- Guides a foam dart and houses the air piston that shoots it, in a toy pistol.
- Datum: bore axis, x back from the pistol's muzzle face, mm.
- Dart: 13 across, 64 long, 6 bore; pushed in from the front and held by friction.
- Piston: 19.7 across with a soft 3 mm ring of 21 outside diameter. Its front rests at x 52 against a 2 mm rubber pad and it strokes 35 back. The ring should seal at the front and run light when drawn back.
- Spring seat: a plate at x 114.5, pushed back with 18 N. Its holes for 2.3 mm tapping screws lie 9.5 right and 13.4 up, and 9.5 left and 12.6 down.
- Body: grips the part between x 101.3 and 103.7, behind a 25.2 hole.
- Legs that close round it leave a 17.2 opening at x 0 to 3, and 25.6 from x 79.
- Air reaches about 0.8 bar.
- 50,000 a year.

Dart bore and cylinder share one axis and must not leak between them, so I make them one piece. It is ABS, injection moulded and drawn along the axis: one side of the mould forms the dart's bore, the other the cylinder.

The draft does useful work. The bore narrows from 13.4 to 12.5 mm, so the dart enters freely and is gripped at the end. The cylinder widens from 20 to 21 mm, so the ring is squeezed at the front, where pressure peaks, and nearly free when cocked.

A 2.5 mm wall parts the two, with four 3 mm ports round a 4 mm post that enters the dart's hollow. The cylinder's wall is 1.5 mm at its front end and about 2 mm further back; 0.08 MPa x 10 / 1.5 gives only 0.5 MPa.

A 27.6 x 39 x 2 mm flange sits in the body's grip. Two bosses run from it to x 114.5 and take the seat's screws. Their heights differ, 13.4 and 12.6 mm, but that doesn't stop the seat from going on upside down: turned half round, its two holes still meet the bosses, and it sits 13.4 - 12.6 = 0.8 mm too high. The mistake shows only when the part is laid in the body, where a rib 10.2 mm above the axis meets the plate's edge at 10.8. This part looks the same either way up too, so the seat and the flange each need an arrow to the top, moulded into the rear face. Both are sunk 0.3 mm, as the body's ribs stand close behind.

The model, in CadQuery:

```python
"""Barrel. Barrel, dart post and air cylinder in one, with the flange that the frame holds. The spring seat is screwed to its two bosses, and shuts the plunger in."""

import math
import cadquery as cq

RIB_DRAFT = 0.6
PILOT_D = 1.9
BOSS_D = 4.6
LEAD_IN = 0.4
BARREL_TIP, DART_SEAT, CYLINDER_FLOOR, FLANGE_X, FLANGE_T = 1, 47.5, 50, 101.5, 2
BARREL_OUTSIDE = [(BARREL_TIP, 8.3), (46, 8.75), (48, 11.5), (52, 11.55), (52, 11.75), (55, 11.8), (55, 12), (FLANGE_X, 12.5)]
MUZZLE_R, SEAT_R, CYLINDER_R, CYLINDER_MOUTH_R = 6.7, 6.25, 10, 10.5
FLANGE_W, FLANGE_H, DART_POST_D, DART_POST_TIP, PORT_D, PORT_R = 13.8, 19.5, 4, 24, 3, 4.3
SEAT_X = 114.5
SEAT_SCREWS = [(9.5, 13.4), (-9.5, -12.6)]


def post(at, d, tip, root, taper=RIB_DRAFT):
    """A boss, peg or cored hole of diameter d at its tip, thicker toward its root."""
    length = tip - root
    root_r = d / 2 + length * math.tan(math.radians(taper))
    return cq.Workplane(obj=cq.Solid.makeCone(d / 2, root_r, length, cq.Vector(tip, *at), cq.Vector(-1, 0, 0)))


def cored(at, d, mouth, floor):
    """A hole of diameter d at its mouth, narrower toward its floor."""
    return post(at, d, mouth, floor, -RIB_DRAFT)


def turned(profile):
    """A profile of (x, radius) revolved about X."""
    return cq.Workplane("XY").polyline(profile).close().revolve(360, (0, 0, 0), (1, 0, 0))


end = FLANGE_X + FLANGE_T
flange = (
    cq.Workplane("YZ", origin=(FLANGE_X, 0, 0))
    .rect(2 * FLANGE_W, 2 * FLANGE_H)
    .extrude(FLANGE_T)
    .faces(">X")
    .edges()
    .chamfer(LEAD_IN)
)
part = turned([(BARREL_TIP, 0), *BARREL_OUTSIDE, (FLANGE_X, 0)]).union(flange)

for at in SEAT_SCREWS:
    part = part.union(post(at, BOSS_D, SEAT_X, end - 0.5)).cut(cored(at, PILOT_D, SEAT_X, end + 1))

part = part.cut(
    turned([(BARREL_TIP, 0), (BARREL_TIP, MUZZLE_R + 0.4), (BARREL_TIP + 0.8, MUZZLE_R), (DART_SEAT, SEAT_R), (DART_SEAT, 0)])
).cut(
    turned([(CYLINDER_FLOOR, 0), (CYLINDER_FLOOR, CYLINDER_R), (end - 1.5, CYLINDER_MOUTH_R), (end, CYLINDER_MOUTH_R + 0.6), (end, 0)])
)

# the dart post, its tip rounded by 1.2
tip_r = DART_POST_D / 2 - 0.3
slope = math.atan2(DART_POST_D / 2 - tip_r, DART_SEAT - DART_POST_TIP)
setback = 1.2 / math.tan((math.pi / 2 + slope) / 2)
dart_post = (
    cq.Workplane("XY")
    .moveTo(DART_POST_TIP, 0)
    .lineTo(DART_POST_TIP, tip_r - setback)
    .tangentArcPoint(
        (DART_POST_TIP + setback * math.cos(slope), tip_r + setback * math.sin(slope)),
        relative=False,
    )
    .lineTo(DART_SEAT, DART_POST_D / 2)
    .lineTo(DART_SEAT, 0)
    .close()
    .revolve(360, (0, 0, 0), (1, 0, 0))
)
part = part.union(dart_post)

ports = (
    cq.Workplane("YZ", origin=(DART_SEAT, 0, 0))
    .polarArray(PORT_R, 45, 360, 4)
    .circle(PORT_D / 2)
    .extrude(CYLINDER_FLOOR - DART_SEAT)
)

result = part.cut(ports)
```
